Welding wire on our robot comes off an open spool, and grinding dust gets on it. Shield the spool, but let the operator see how much wire is left.

Datum: the spool's axis and the flat bracket behind it. The spool is 300 mm across and lies 18 to 121 mm in front of the bracket; it is changed from the front. A spindle shoulder of 24 mm stands on the bracket, and a 44 mm flange on it, 2.8 mm off the bracket, can clamp your part there under a 1 mm rubber washer. A 6 mm pin sticks out of the bracket 56 mm above the axis. The bracket's folded top edge is 187 mm from the axis.

Wire leaves upward from the rear of the spool, which is on the right seen from the front, from 95 to 150 mm radius, toward a coupling whose mouth is 170 mm to the rear of the axis, 133 mm above it and 54 mm off the bracket. It must not rub. 300 a year.

A clear cup round the spool does both jobs. I vacuum form it in polycarbonate, which is tough and transparent; one plug is enough tooling for 300 a year. The sheet stretches to some 2.3 times its area, so a 2 mm wall takes 5 mm sheet, blown up before the plug rises so that it thins evenly. The floor thins least, and is milled to 2 mm where the flange clamps it.

The cup is 318 mm across at its floor and 120 mm deep, with a 2 mm wall. Sides lean 3° and the floor's edge has a 10 mm radius, so it comes off the plug. The spool has about 8 mm of room all round, and its front flange stands 1 mm out of the cup. That flange is only some 5 mm thick, so the winding ends 4 mm inside the rim. A cup 110 mm deep would leave the last 6 mm of the winding open to the dust.

From a full to an empty spool, the wire crosses the wall between about 12° and 28° above the rear. The gap is centred at 20° and 74 mm wide, which leaves some 15 mm on each side. It is open at the rim, so the wire drops in when the spool is changed.

The floor has a 25 mm hole for the spindle and a 6.1 mm hole for the pin, which keeps the gap facing the coupling.

CAD program (CadQuery, mm):

```python
"""Spool cover. The floor lies on the bracket at z = 0, and +z is the front.

It is drawn with the wire gap on +x, and is fitted turned 20 degrees, so that the pin's hole comes straight above the axis.
"""

import math
import cadquery as cq


def polar(radius, angle, centre=(0, 0)):
    return centre[0] + radius * math.cos(math.radians(angle)), centre[1] + radius * math.sin(math.radians(angle))


CUP_D = 318
CUP_DEPTH = 120  # the rim stands beside the spool's front flange, so that no winding lies open
CUP_WALL = 2
CUP_DRAFT = 3
CUP_EDGE = 10
WIRE_GAP, WIRE_GAP_ANGLE, WIRE_GAP_FLOOR, WIRE_GAP_RADIUS = 74, 20, 22, 12
COVER_PIN_R = 56  # a pin keeps the gap toward the coupling
COVER_PIN_D = 6
SPINDLE_SEAT = 24


def spool_cup(inset):
    """The clear cover's form, open toward +z."""
    slope = math.tan(math.radians(CUP_DRAFT))
    return (
        cq.Workplane("XZ")
        .polyline([
            (0, inset),
            (CUP_D / 2 - inset * (1 - slope), inset),
            (CUP_D / 2 + CUP_DEPTH * slope - inset, CUP_DEPTH),
            (0, CUP_DEPTH),
        ])
        .close()
        .revolve(360, (0, 0, 0), (0, 1, 0))
        .faces("<Z")
        .edges()
        .fillet(CUP_EDGE - inset)
    )


def wire_gap():
    """On the cover's +x side."""
    height = CUP_DEPTH + WIRE_GAP_RADIUS - WIRE_GAP_FLOOR
    return (
        cq.Workplane("YZ")
        .center(0, WIRE_GAP_FLOOR + height / 2)
        .rect(WIRE_GAP, height)
        .extrude(CUP_D)
        .edges("|X")
        .fillet(WIRE_GAP_RADIUS)
    )


cover = (
    spool_cup(0)
    .cut(spool_cup(CUP_WALL))
    .copyWorkplane(cq.Workplane("XY"))
    .pushPoints([(0, 0)])
    .circle((SPINDLE_SEAT + 1) / 2)
    .cutBlind(CUP_WALL)
    .copyWorkplane(cq.Workplane("XY"))
    .pushPoints([polar(COVER_PIN_R, 90 - WIRE_GAP_ANGLE)])
    .circle((COVER_PIN_D + 0.1) / 2)
    .cutBlind(CUP_WALL)
    .cut(wire_gap())
)

result = cover
```
